A robotic thumb hinges under a palm plate, between two supports. This one also holds the fixed end of the strut that folds the thumb, on the plate's far side.

Interfaces, from the hinge axis, forward toward the thumb's tip:
- hinge: an M3 screw, 8.5 mm from the plate's near face;
- plate: 5 mm thick, give or take 0.4, ending about 12 mm forward, with a slot 6.3 x 4.6 mm centred 6 mm forward and a 2.4 mm hole in line with the axis;
- strut pin: 3 mm, 6 mm forward and 16.8 mm from the axis, square to the support, with a 90° countersunk head 4 mm across, flush on the thumb's side.

Loads: the strut runs round the plate's end to the thumb, its middle 2.75 mm beside the support's. It pulls or pushes with 50 N at motor stall, and 100 N if someone forces the closed thumb open, at 52° to the plate with the thumb open and 82° closed. A side knock adds 85 N along the support at the axis. The motor's mount begins 11 mm behind. Make 500 a year for indoor use.

The strut pin lies beyond the plate, so the support has to pass through it. I let one tab do two jobs: it fills the slot and takes the thrust along the thumb, then runs on to carry the pin. No second tenon is needed.

The piece is 4 mm acrylic, laser cut, with the pin's seat reamed and countersunk. The tab is 6 mm wide and ends in a 3 mm radius round the pin. Its root is 8.3 mm from the pin. With the thumb open, 50 N is 31 N along the thumb and 39 N square to the plate, and gives 31 x 8.3/(4 x 6²/6) + 39 x 2.75/(6 x 4²/6) + 39/(4 x 6) = 19 MPa. The rare 100 N on the closed thumb is 13 N and 99 N, and gives 26 MPa in the same way. A side knock, if the slot bears at its far edge, adds 85 x 5/(4 x 6²/6) = 18 MPa. That makes 37 MPa at stall and 43 MPa with the 100 N, before any notch effect, and there acrylic may craze. I accept that for a mishap and relieve the root corners with 0.6 mm radii.

An M2 screw from the far side of the plate draws the foot down, into a thread 6.2 mm deep in line with the hinge. The foot reaches 8.5 mm back, short of the motor's mount.

The part in FreeCAD (millimetres):

```python
"""Thumb anchor cheek, drawn upside down: the origin is on the hinge axis, x runs forward and the palm plate lies below, from y = -8.5.
The thumb's side is the face at z = 4."""

import math
import FreeCAD as App
import Part
from FreeCAD import Vector

SEGMENT_T = 4               # segments and cheeks
M2 = 2
M3_CLEAR = 3.2
PITCH = {M2: 0.4}
KNUCKLE_H = 8.5             # pivot above the plate
ANCHOR = (6, -16.8)         # strut pin on the cheek's tab, from the knuckle
THUMB_CHEEK_BACK, CHEEK_TOP_R, CHEEK_NOSE_H = 8.5, 5, 4.5
EDGE = 12
TAB_L = 6
CHEEK_THREAD = 6.2
TAB_ROOT_R = 0.6
EYE_D = 3
POST_HEAD, POST_LAND = {EYE_D: 4}, 0.2
COUNTERSINK = {d: head + 2 * POST_LAND for d, head in POST_HEAD.items()}


def polar(r, angle):
    return Vector(r * math.cos(angle), r * math.sin(angle), 0)


def face_of(bends):
    """A face from (start, middle, end) of each arc, with straight lines between them."""
    edges = []
    for (a, m, b), (after, _, _) in zip(bends, bends[1:] + bends[:1]):
        if (a - b).Length > 1e-6:
            edges.append(Part.Arc(a, m, b).toShape())
        if (b - after).Length > 1e-6:
            edges.append(Part.LineSegment(b, after).toShape())
    return Part.Face(Part.Wire(edges))


def round_discs(*discs):
    """The bends of the outline drawn tight round discs (x, y, r), anticlockwise."""
    ring = [(Vector(x, y, 0), r) for x, y, r in discs]
    normals = []
    for (p, r), (q, s) in zip(ring, ring[1:] + ring[:1]):
        way = q - p
        normals.append(math.atan2(way.y, way.x) - math.acos((r - s) / way.Length))
    bends = []
    for (p, r), n_in, n_out in zip(ring, normals[-1:] + normals, normals):
        sweep = (n_out - n_in) % (2 * math.pi)
        bends.append((p + polar(r, n_in), p + polar(r, n_in + sweep / 2), p + polar(r, n_out)))
    return bends


def root_relief(x, base):
    """A half-round hollow in the cheek's base, centred at x."""
    return (Vector(x - TAB_ROOT_R, base, 0), Vector(x, base + TAB_ROOT_R, 0), Vector(x + TAB_ROOT_R, base, 0))


base, back = -KNUCKLE_H, THUMB_CHEEK_BACK
cheek = round_discs((-back, base, 0), (EDGE, base, 0), (EDGE - 2, base + CHEEK_NOSE_H, 2), (0, 0, CHEEK_TOP_R), (2 - back, base + 3, 2))

# the tab hangs from the base line, between the cheek's first two corners
x, y = ANCHOR
tab = [
    root_relief(x - TAB_L / 2 - TAB_ROOT_R, base),
    (Vector(x - TAB_L / 2, y, 0), Vector(x, y - TAB_L / 2, 0), Vector(x + TAB_L / 2, y, 0)),
    root_relief(x + TAB_L / 2 + TAB_ROOT_R, base),
]
plate = face_of(cheek[:1] + tab + cheek[1:]).extrude(Vector(0, 0, SEGMENT_T))
plate = plate.cut(Part.makeCylinder(M3_CLEAR / 2, SEGMENT_T))

# the tap drill runs on into the pivot's hole
mouth = Vector(0, base, SEGMENT_T / 2)
plate = plate.cut(Part.makeCylinder((M2 - PITCH[M2]) / 2, KNUCKLE_H, mouth, Vector(0, 1, 0)))
plate = plate.cut(Part.makeCylinder(M2 / 2, CHEEK_THREAD, mouth, Vector(0, 1, 0)))

# reamed hole for the strut pin, countersunk in the top
eye_r, sink_r = EYE_D / 2, COUNTERSINK[EYE_D] / 2
sink_h = sink_r - eye_r
plate = plate.cut(Part.makeCylinder(eye_r, SEGMENT_T, Vector(x, y, 0)))
plate = plate.cut(Part.makeCone(eye_r, sink_r, sink_h, Vector(x, y, SEGMENT_T - sink_h)))

result = plate
Part.show(result)
```
